A copper brush presses up against the underside of a turning table and takes off the welding current. It sits on an insulating board, and this part holds that board away from the cradle.

Measured horizontally from the table's axis, square to the cradle's steel end face, that face is at 220 mm and the brush's centre must be at 296 mm. The brush also stands 210 mm to one side of the axis. The brush is 26 mm in front of the board, and the board is 12 mm thick and 56 mm wide. Two M8 x 30 screws, 26 mm apart on a level line, come through brush holder and board and stand out 10.4 mm behind it.

The brush's spring pushes with 133 N. Someone will also tug at the welding cable. On the end face, 56 mm of width is free. One per machine, 200 a year, indoors.

The distances fix the length: 296 - 26 - 12 - 220 = 38 mm. What remains is the section, and a solid block is the cheapest thing that is stiff in every direction.

I take 50 mm square bar in S235, sawn to 38 mm and welded to the end face all round. It backs nearly the whole width of the board, so the laminate is not bent when the screws are tightened. It also leaves room for the weld within the 56 mm.

The spring's load is small: 133 N x 76 mm = 10 Nm at the weld.

The two M8 threads lie 13 mm each side of the middle, with 8 mm of steel outside them. They are blind and 15 mm deep for the 10.4 mm of screw, and are tapped after welding so that they stay clean and true.

CAD program (build123d, mm):

```python
"""Earth arm.

z = 0 is the face welded to the cradle, 220 mm from the table's axis. On the machine z runs level, out to the board;
x is level along the line of the screws, and y is up.
"""

from build123d import *

CUT = Mode.SUBTRACT
X, Y, Z = (1, 0, 0), (0, 1, 0), (0, 0, 1)
PITCH = {3: 0.5, 4: 0.7, 5: 0.8, 6: 1.0, 8: 1.25, 10: 1.5, 12: 1.75}
EARTH_ARM_W = 50
EARTH_ARM_L = 38
EARTH_SCREWS = (-13, 13)


def barrel(d, a, b, places=((0, 0),), axis="z", mode=Mode.ADD, to_d=None):
    """Cylinders (cones, with to_d) from a to b along an axis; places are the other two coordinates."""
    way = Vector({"x": X, "y": Y, "z": Z}[axis]) * (1 if b > a else -1)
    starts = [Plane({"x": (a, u, v), "y": (u, a, v), "z": (u, v, a)}[axis], z_dir=way) for u, v in places]
    add([Solid.make_cone(d / 2, to_d / 2, abs(b - a), p) if to_d else Solid.make_cylinder(d / 2, abs(b - a), p) for p in starts], mode=mode)


def bore(d, a, b, places=((0, 0),), axis="z"):
    barrel(d, a, b, places, axis, CUT)


def tap_depths(d, thread):
    """Depth of a blind hole for this much thread, and of its drill's point."""
    return thread + 2 * PITCH[d], (d - PITCH[d]) * 0.3


def blind_tap(d, face, thread, places=((0, 0),), axis="z"):
    """Tapped holes from a face; the sign of thread is the way in."""
    way, (depth, point) = thread / abs(thread), tap_depths(d, abs(thread))
    bore(d, face, face + thread, places, axis)
    bore(d - PITCH[d], face, face + way * depth, places, axis)
    barrel(d - PITCH[d], face + way * depth, face + way * (depth + point), places, axis, CUT, 0.01)


EARTH_TAPS, EARTH_THREAD = [(y, 0) for y in EARTH_SCREWS], 15

with BuildPart() as arm:
    with BuildSketch():
        Rectangle(EARTH_ARM_W, EARTH_ARM_W)
    extrude(amount=EARTH_ARM_L)
    blind_tap(8, EARTH_ARM_L, -EARTH_THREAD, EARTH_TAPS)

result = arm.part
```
